Two carriage plates run one behind the other, 22 mm apart, with their undersides level. Design the piece below them that makes them move as one; 200 a year.

Datum: the middle of the gap, the midline and the plates' underside. Four M8 screws, 16 mm long, come down through 6 mm tongues in the gap, on its middle line, 10 and 26 mm either side of the midline. In each plate a standard key, 10 × 8 × 32 mm, lies crosswise 26 mm from the gap's middle and stands 5 mm below the underside.

A fixed rack passes 12 mm below the plates, and runner blocks stand 46 mm either side of the midline. Normal running passes 2 kN back and forth. A hit on the end stop passes about 10.5 kN.

Two M8 screws in each plate, at about 25 kN apiece, hold some 6 kN by friction, less than the 10.5 kN of a hit. So the keys carry the thrust and the screws only hold the bar up.

The bar is flat S235, 70 × 80 × 10 mm, with two milled keyways and four tapped holes. Ten millimetres fills the thread length of the M8 screws and passes 2 mm above the rack. The 70 mm width takes the outer screws with 5 mm of steel beside them and clears the blocks by 11 mm a side.

Each keyway is 5 mm deep and fits the key all round. The worst hit presses 10,500 / (22 × 5) = 95 MPa on its straight flank, which mild steel stands. At the keyway 70 × 10 − 32 × 5 = 540 mm² remains, but across the row of four screw holes only (70 − 4 × 8) × 10 = 380 mm², or 28 MPa of direct stress, which is still little for S235. The bar runs 9 mm past each keyway, so the key can't shear out of its end.

CAD program (build123d, mm):

```python
"""Tie bar. The origin is the middle of the bar, 5 mm below the plates' underside; y runs along the travel."""

from build123d import *

KEY_B = 10
KEY_L = 32
KEY_SEAT = 5
PLATE_GAP = 22
TONGUE_HOLES = (10, 26)
TIE_W = 70
TIE_T = 10
TIE_L = 80
TIE_KEY_IN = 15
SIDES = (-1, 1)
TIE_SCREWS = [(-side * x, 0) for side in SIDES for x in TONGUE_HOLES]
TIE_KEYS = [(0, side * (PLATE_GAP / 2 + TIE_KEY_IN)) for side in SIDES]

with BuildPart() as bar:
    Box(TIE_W, TIE_L, TIE_T)
    with Locations(*TIE_SCREWS):
        Hole(8 / 2)
    with BuildSketch(Plane.XY.offset(TIE_T / 2)):
        with Locations(*TIE_KEYS):
            SlotOverall(KEY_L, KEY_B)
    extrude(amount=-KEY_SEAT, mode=Mode.SUBTRACT)

result = bar.part
```
